- One of a pair that presses noodle dough into a sheet 1.5 mm thick and about 100 mm wide.
- The other roller has the same outside diameter; the two axes are 100 mm apart.
- Positions along the axis are from the first bearing plate's inner face. The plates lie at -8 to 0 and 104 to 112 mm.
- Flanged plain bushes in both plates: bore 20.04 mm, flange faces at 1.5 and 102.5 mm.
- A gear of 50 teeth, module 2, sits at -30 to -10 mm. Its bore is 20.08 mm, with a key 6 x 6 x 16 to DIN 6885; retaining compound keeps it in place on the journal.
- Drive: 20 rpm. At the motor's 70 Nm peak the teeth push with 1,400 N.
- Food contact, wet dough; brushed clean in place daily.
- 100 a year.

Axes 100 mm apart and a 1.5 mm sheet give a diameter of 98.5 mm. The body is 100.6 mm long, which leaves 0.2 mm to each bush flange, so it turns freely and dough finds little gap.

It is turned from one solid bar of 304, which stands wet dough and daily brushing. It weighs about 6 kg, which does no harm at 20 rpm. A hollow roller would need welded ends that must then run true.

The journals are 19.98 mm in diameter. Even the whole 70 Nm would twist one with 16 x 70,000 / (π x 20³) = 45 MPa, before the keyseat, which is modest for this steel. The gear's journal runs out to -31 mm and has a milled keyseat, 6 mm wide and 3.5 mm deep. The other ends flush with its plate, at 112 mm. The working face is plain, so a brush reaches all of it.

The part in FreeCAD (millimetres):

```python
"""Idle roller."""

import FreeCAD as App
import Part
from FreeCAD import Vector

LEAD_IN = 0.5  # chamfer of seats and spigots


class MACHINE:
    plate = 8
    recess_x = 213
    cheek_gap = 104
    module = 2
    roller_teeth = 50
    sheet_gap = 1.5
    roller_journal = 20
    gear_x = 183
    gear_w = 20


KEYS = {8: (2, 1.2), 16: (5, 3), 20: (6, 3.5)}


def outline(points):
    """A face through points (radius, z). A third value chamfers that corner."""
    corners = []
    for i, (u, v, *edge) in enumerate(points):
        p = Vector(u, 0, v)
        if edge:
            for q in (points[i - 1], points[(i + 1) % len(points)]):
                corners.append(p + (Vector(q[0], 0, q[1]) - p).normalize() * edge[0])
        else:
            corners.append(p)
    return Part.Face(Part.makePolygon(corners + corners[:1]))


def turned(points):
    """Revolves an outline (radius, z) about the z axis."""
    return outline(points).revolve(Vector(0, 0, 0), Vector(0, 0, 1), 360)


def keyseat(journal, z, length):
    width, depth = KEYS[journal]
    x, r = journal / 2 - depth, width / 2
    low, high = z - length / 2 + r, z + length / 2 - r
    seat = Part.Wire([
        Part.LineSegment(Vector(x, r, low), Vector(x, r, high)).toShape(),
        Part.Arc(Vector(x, r, high), Vector(x, 0, high + r), Vector(x, -r, high)).toShape(),
        Part.LineSegment(Vector(x, -r, high), Vector(x, -r, low)).toShape(),
        Part.Arc(Vector(x, -r, low), Vector(x, 0, low - r), Vector(x, r, low)).toShape(),
    ])
    return Part.Face(seat).extrude(Vector(width, 0, 0))


CHEEK_X = MACHINE.recess_x + MACHINE.cheek_gap
BUSH_FLANGE = 1.5
ROLL_START, ROLL_END = MACHINE.recess_x + BUSH_FLANGE + 0.2, CHEEK_X - BUSH_FLANGE - 0.2
GEAR_KEY = 16


def make_roll(journal, start, body):
    """A roll along z, with the first bearing plate's inner face at z = 213; body is the outline between its shoulders."""
    r, end, seat = journal / 2, CHEEK_X + MACHINE.plate, MACHINE.gear_x + MACHINE.gear_w
    roll = turned([(0, start), (r - 0.01, start, LEAD_IN), (r - 0.01, ROLL_START), *body,
                   (r - 0.01, ROLL_END), (r - 0.01, end, LEAD_IN), (0, end)])
    return roll.cut(keyseat(journal, seat - MACHINE.gear_w / 2, GEAR_KEY))


m = MACHINE
r = (m.module * m.roller_teeth - m.sheet_gap) / 2

result = make_roll(m.roller_journal, m.gear_x - 1, [(r, ROLL_START, LEAD_IN), (r, ROLL_END, LEAD_IN)])
Part.show(result)
```
